Design the door that closes the belly of a toy dinosaur under its four AA cells; 100,000 are needed a year, and toy law wants it opened only with a tool and its screw kept from getting lost. Measured from the middle of the opening's front edge, at the level of the battery box's rim, the opening is 31.2 mm wide and runs 72.5 mm rearward through a 2 mm belly wall, whose outside lies 8.5, 13.5 and 11.5 mm below the rim at 10.5, 36.5 and 63.5 mm back and must continue smoothly. The box's front wall stands 8.3 mm back, the cells (92 g in all) hang 1.15 mm below the rim and need support, and an M2.5 threaded insert sits flush with the rim 68.4 mm back.

The door has to follow a curved belly, carry the cells and open with one tool. ABS, injection moulded, matches the skin around it, and a 2 mm wall continues the belly with 0.2 to 0.4 mm of gap at the edges. A door cut off flat 0.5 mm above the rim would miss this at the front corners, where the belly's outside rises to about 0.9 mm above it: over the last 5 mm on each side the front edge would thin from 2 mm to nothing, which won't mould soundly. So the front 10 mm of the door's outline goes up to 5 mm above the rim, and the wall keeps its 2 mm into the corners. The opening is cut only to 1 mm above the rim, and the door's corners would strike it there; the designer of the torso's shells is asked to take its front 10 mm up to 5 mm as well. Further back the door ends 0.5 mm above the rim and the opening stays at 1 mm: at the rear corners, where the door's edge is still 1.6 mm high, a higher opening would pare the flank's 2 mm wall to a few tenths of a millimetre.

One screw is enough if the front end hooks in. A tongue 8 mm wide reaches 3 mm past the opening's edge and lies over the belly wall, so the door tilts in and swings shut. At the rear a post rises to 0.5 mm below the box's rim, which leaves room for a clip on the screw's waist. The head sinks into a 5.3 mm bore and bears on 2 mm of plastic.

Two cross ribs end 0.15 mm under the cells: they hold them up without pressing on them. A third rib meets the box's front wall with 0.1 mm to spare, so that a push on the door goes into the box.

The part in CadQuery (millimetres):

```python
"""Battery door. A tongue holds it in front, and one captive screw behind.
x is to the toy's left, y rearward, z up; the middle of the opening's front edge, at the level of the box's rim, is at (0, 78.5, 57)."""

import math
import cadquery as cq

WALL = 2
DRAFT = 1
SEAT = 2
FLANK_X = 29
TORSO_MIDDLE = [(52.5, 117), (53.3, 100), (60.5, 77), (71, 59), (89, 48.5), (115, 43.5), (142, 45.5), (160.5, 57.5), (161, 82), (160.5, 104.5), (131, 114), (116, 126), (102, 135), (58, 121)]
TORSO_CREASE = [(25, 60, 115.5), (22, 60, 100), (16.5, 67, 77), (17, 76.5, 62), (19.5, 90, 53.5), (20, 115, 48.5), (19, 143, 51.5), (11.5, 159, 61), (15.5, 158, 82), (11, 159, 102),
                (15.5, 130, 111), (16, 114, 121), (16, 98, 130), (24, 64.5, 119.5)]
TORSO_FLANK = [(68, 112), (72, 99), (98, 81), (104, 68), (109, 60), (118, 56.5), (128, 59), (136, 68), (138, 82), (136, 100), (124, 106), (110, 112), (96, 121), (73, 116.5)]
CELL_D = 14.3
CELL_Z = (63, 77.4)
BAY_Y = (87.5, 142.5)
BAY_Z = (57, 84.7)
BAY_WALL = 1.4
DOOR, DOOR_SCREW_Y = [(-15.6, 78.5), (15.6, 78.5), (15.6, 151), (-15.6, 151)], 146.9
DOOR_RISE, FRONT_RISE, FRONT_L = 0.5, 5, 10  # how far the outline goes over the box's rim, behind and in front, and the length of the front: there the belly's corners rise past the rim
DOOR_TONGUE, TONGUE_HALF = [(75.5, 58.75), (78.8, 56.4), (79, 55.4), (82, 54), (82, 55.9), (76.2, 60.2)], 4  # hooks over the belly's wall
DOOR_SCREW = (2.5, 8, 1.9, 3)
DOOR_CLIP = (4.5, 0.5)
BELOW = 35  # a level under the belly


def poles(points, spots):
    """The poles of the Bezier curve that passes through the points at those parameters."""
    n, points = len(points) - 1, list(points)
    rows = [[math.comb(n, k) * t ** k * (1 - t) ** (n - k) for k in range(n + 1)] for t in spots]
    for i in range(n + 1):
        for j in range(n + 1):
            if j != i:
                f = rows[j][i] / rows[i][i]
                rows[j], points[j] = [a - f * b for a, b in zip(rows[j], rows[i])], points[j] - points[i] * f
    return [p / rows[i][i] for i, p in enumerate(points)]


def spacing(lines):
    """Parameters from 0 to 1 that suit all these lines of points."""
    steps = [sum((line[k + 1] - line[k]).Length for line in lines) for k in range(len(lines[0]) - 1)]
    return [sum(steps[:k]) / sum(steps) for k in range(len(steps) + 1)]


def bezier(curve, t):
    """The point at t on the Bezier curve with these poles."""
    n = len(curve) - 1
    return sum((p * (math.comb(n, k) * t ** k * (1 - t) ** (n - k)) for k, p in enumerate(curve)), cq.Vector())


def tangent(curve, t):
    return bezier([b - a for a, b in zip(curve, curve[1:])], t)


def normal(patch, u, v):
    """The normal of the Bezier surface with these rows of poles."""
    along_u = tangent([bezier(row, v) for row in patch], u)
    along_v = tangent([bezier(column, u) for column in zip(*patch)], v)
    return along_u.cross(along_v).normalized()


def stretch(curve, start, end):
    """The poles of the same Bezier curve, drawn from start to end instead of from 0 to 1."""
    spots = [k / (len(curve) - 1) for k in range(len(curve))]
    return poles([bezier(curve, start + (end - start) * t) for t in spots], spots)


def facet(patch):
    """The face of the Bezier surface with these rows of poles."""
    if len(patch[0]) == 2:
        return cq.Face.makeRuledSurface(*[cq.Edge.makeBezier(list(column)) for column in zip(*patch)])
    if len(patch) == 2:
        return cq.Face.makeRuledSurface(*[cq.Edge.makeBezier(row) for row in patch])
    spots = [k / 30 for k in range(31)]
    grid = [[bezier([bezier(row, v) for row in patch], u) for v in spots] for u in spots]
    return cq.Face.makeSplineApprox(grid, tol=5e-4, minDeg=3, maxDeg=8)


def facets(net, corners, creases):
    """The poles of the curved facets through a net of points, and the normals that meet at each point."""
    n, stops = len(net[0]), [0, *creases, len(net) - 1]
    patches, normals = [], {}
    for a, b in zip(corners, [*corners[1:], corners[0] + n]):
        columns = [k % n for k in range(a, b + 1)]
        across = spacing([[ring[k] for k in columns] for ring in net])
        curves = [poles([ring[k] for k in columns], across) for ring in net]
        for low, high in zip(stops, stops[1:]):
            along = spacing(list(zip(*net[low:high + 1])))
            patches.append([poles(line, along) for line in zip(*curves[low:high + 1])])
            for k, u in zip(columns, across):
                for i, v in enumerate(along, low):
                    normals.setdefault((i, k), []).append(normal(patches[-1], u, v))
    return patches, normals


def torso_facets(wall=0):
    """The torso's facets, smooth but for the corners round a ring and the rings that are creases; the flanks are flat.
    With wall, those of the room inside it."""
    left = [[(FLANK_X, *p) for p in TORSO_FLANK], TORSO_CREASE]
    rings = [*left, [(0, *p) for p in TORSO_MIDDLE], *([(-x, y, z) for x, y, z in r] for r in left[::-1])]
    net = [[cq.Vector(*p) for p in ring] for ring in rings]
    corners, creases = (0, 3, 6, 7, 9, 10, 12, 13), (1, 3)
    patches, normals = facets(net, corners, creases)
    if wall:
        middles = [sum(ring, cq.Vector()) / len(ring) for ring in net]
        inward = math.copysign(1, sum(w.dot(middles[i] - net[i][k]) for (i, k), ways in normals.items() for w in ways))
        for (i, k), ways in normals.items():
            ways, moved = [(w * inward, w * inward) for w in ways], cq.Vector()
            if i in (0, len(net) - 1):  # a point of a flat end moves within that end
                up = cq.Vector(-math.copysign(1, net[i][k].x), 0, 0)
                moved = up * wall
                ways = [(w, w - up * w.dot(up)) for w, _ in ways]
            for _ in range(12):
                moved += sum((free * (wall - w.dot(moved)) for w, free in ways), cq.Vector()) / len(ways)
            net[i][k] += moved
        patches = facets(net, corners, creases)[0]
    return patches


def above_belly(body, wall=0):
    """What of the body lies above the belly's outside or, with wall, above its inside.
    The facets run on a little past their creases, so that they cross there."""
    patches = torso_facets(wall)
    belly = [(patches[4], 1.05), *((patch, 1.3) for patch in patches[6:9])]  # the long facet, and the three behind it
    for patch, end in belly:
        rows = [stretch(row, -0.05, 1.05) for row in patch]
        columns = [stretch(column, -0.05, end) for column in zip(*rows)]
        face = facet([list(row) for row in zip(*columns)])
        body = body.cut(cq.Workplane(obj=cq.Solid.extrudeLinear(face, cq.Vector(0, 0, -60))))
    return body


def post(d, top):
    """A boss round the screw that is d across at its free end, top, and widens toward the wall."""
    high = top - BELOW
    return cq.Workplane(obj=cq.Solid.makeCone(d / 2, d / 2 + high * math.tan(math.radians(0.6)), high, cq.Vector(0, DOOR_SCREW_Y, top), cq.Vector(0, 0, -1)))


def rib(half, y, z):
    """A rib across the door, 1.1 thick at its free edge, z; it widens toward the wall."""
    spread = 2 * (z - BELOW) * math.tan(math.radians(0.55))
    return cq.Workplane("XY", origin=(0, y, BELOW)).rect(2 * half + spread, 1.1 + spread).extrude(z - BELOW, taper=0.55)


top = BAY_Z[0] - DOOR_CLIP[1]
middle_y = (DOOR[0][1] + DOOR[2][1]) / 2
ribs = [rib(13, y, CELL_Z[0] - CELL_D / 2 - 0.15) for y in (100, 130)] + [rib(9, BAY_Y[0] - BAY_WALL / 2, BAY_Z[0] - 0.1)]  # two hold the cells up, one bears on the box

# what the outline leaves free behind its high front
behind = (
    cq.Workplane("XY", origin=(0, DOOR[0][1] + FRONT_L, BAY_Z[0] + DOOR_RISE))
    .box(40, DOOR[2][1] - DOOR[0][1] - FRONT_L, FRONT_RISE + 1 - DOOR_RISE, centered=(True, False, False))
)

room = cq.Workplane("XY", origin=(0, middle_y, BELOW)).box(31.5, 73, 35, centered=(True, True, False))
room = above_belly(room, WALL).cut(post(7.2, top))
for r in ribs:
    room = room.cut(r)

tongue = (
    cq.Workplane("YZ").polyline(DOOR_TONGUE).close().extrude(TONGUE_HALF, both=True)
    .intersect(cq.Workplane("XY", origin=(0, 80, 52)).rect(2 * TONGUE_HALF - 0.1, 20 - 0.1).extrude(10, taper=DRAFT))
)

blank = (
    cq.Workplane("XY", origin=(0, middle_y, BELOW))
    .rect(DOOR[1][0] - DOOR[0][0] - 0.4, DOOR[2][1] - DOOR[1][1] - 0.4)
    .extrude(BAY_Z[0] + FRONT_RISE - BELOW, taper=0.55)
    .cut(behind)
)

door = (
    above_belly(blank)
    .cut(room)
    .union(tongue)
    .cut(post(2 * DOOR_SCREW[0] + 0.3, top - SEAT))
    .cut(cq.Workplane("XY", origin=(0, DOOR_SCREW_Y, 40)).circle((DOOR_SCREW[0] + 0.2) / 2).extrude(20))
)

result = door
```
